Under the lower deck of a robot hand, three intermediate gears run on ball bearings inside a shallow tray. Each needs a fixed axle, which also locates the tray and helps to hold it: nine a year.

Measured downward from the deck's underside:
- The deck is 3 mm thick and has a 4 mm reamed hole.
- The bearing is 4 × 11 × 4 mm and sits from 0.4 to 4.4 mm. Its inner ring is 5.3 mm across and must not turn; its outer ring must run free.
- The tray has a boss against the inner ring at 4.4 mm, with a 4.03 mm hole 1.1 mm deep. An M2 countersunk screw comes up through it and reaches to 1 mm below the deck.
- The gear's two meshes press on the bearing with 150 N together.
- The tray comes off for greasing; the axle stays in the deck.

One screw can do two jobs here. It pulls the tray's boss against the inner ring, and the ring against a collar on the stud, so it holds the tray and clamps the ring at once.

That collar is 0.4 mm high and 5.2 mm in diameter, a little less than the ring, so it never touches the outer one. Above it a 4.03 mm spigot is pressed through the full 3 mm of the deck and stays there. Below it a 3.99 mm journal takes the bearing by hand and goes on for 1 mm into the tray's hole, which locates the tray.

Even if the deck held the stud alone, 150 N at 2.4 mm gives 360 N mm, less than 60 MPa at the deck's face. Stainless 303 is ample and cuts cleanly. The M2 thread is 5 mm deep. All diameters are round about one axis, so the stud is turned from both ends in collets.

CAD program (CadQuery, mm):

```python
"""Idler stud, drawn upside down: z = 0 is the deck's underside, and z counts downward. Its collar bears on the deck there; its end locates the gear tray, whose screw clamps the inner ring."""

import cadquery as cq

SLIP = 0.01  # comes off the journal, which takes its bearing by hand
TIGHT = 0.03  # goes on a spigot that is pressed
LEAD = 0.3  # lead-in chamfer
PITCH = {1.6: 0.35, 2: 0.4, 2.5: 0.45, 3: 0.5, 4: 0.7}
BEARINGS = {"MR63": (3, 6, 2), "683": (3, 7, 2), "MF74": (4, 7, 2), "684": (4, 9, 2.5), "694": (4, 11, 4)}  # bore, d, w
PALM_FACE = 3.5
DECK_T = 3
LOWER_DECK_Z = 7
LOW_GEAR_Z = 3.1
STUD_SEAT = 4
STUD_COLLAR = 5.2
STUD_FOOT = 1

bore, _, w = BEARINGS["694"]
TRAY_LEDGE = LOW_GEAR_Z + PALM_FACE - w


def tapped(body, d, depth):
    """A threaded hole down from the top face, with its pilot running on below the thread."""
    return (
        body.faces(">Z").workplane().hole(d - PITCH[d], depth + 2 * PITCH[d])
        .faces(">Z").workplane().hole(d, depth)
    )


collar, end = LOWER_DECK_Z - LOW_GEAR_Z - PALM_FACE, LOWER_DECK_Z - TRAY_LEDGE + STUD_FOOT
stud = (
    cq.Workplane("XY", origin=(0, 0, -DECK_T))
    .circle((STUD_SEAT + TIGHT) / 2).extrude(DECK_T)
    .faces("<Z").edges().chamfer(LEAD)
    .faces(">Z").workplane().circle(STUD_COLLAR / 2).extrude(collar)
    .faces(">Z").workplane().circle((bore - SLIP) / 2).extrude(end - collar)
    .faces(">Z").edges().chamfer(LEAD)
)

result = tapped(stud, 2, 5)
```
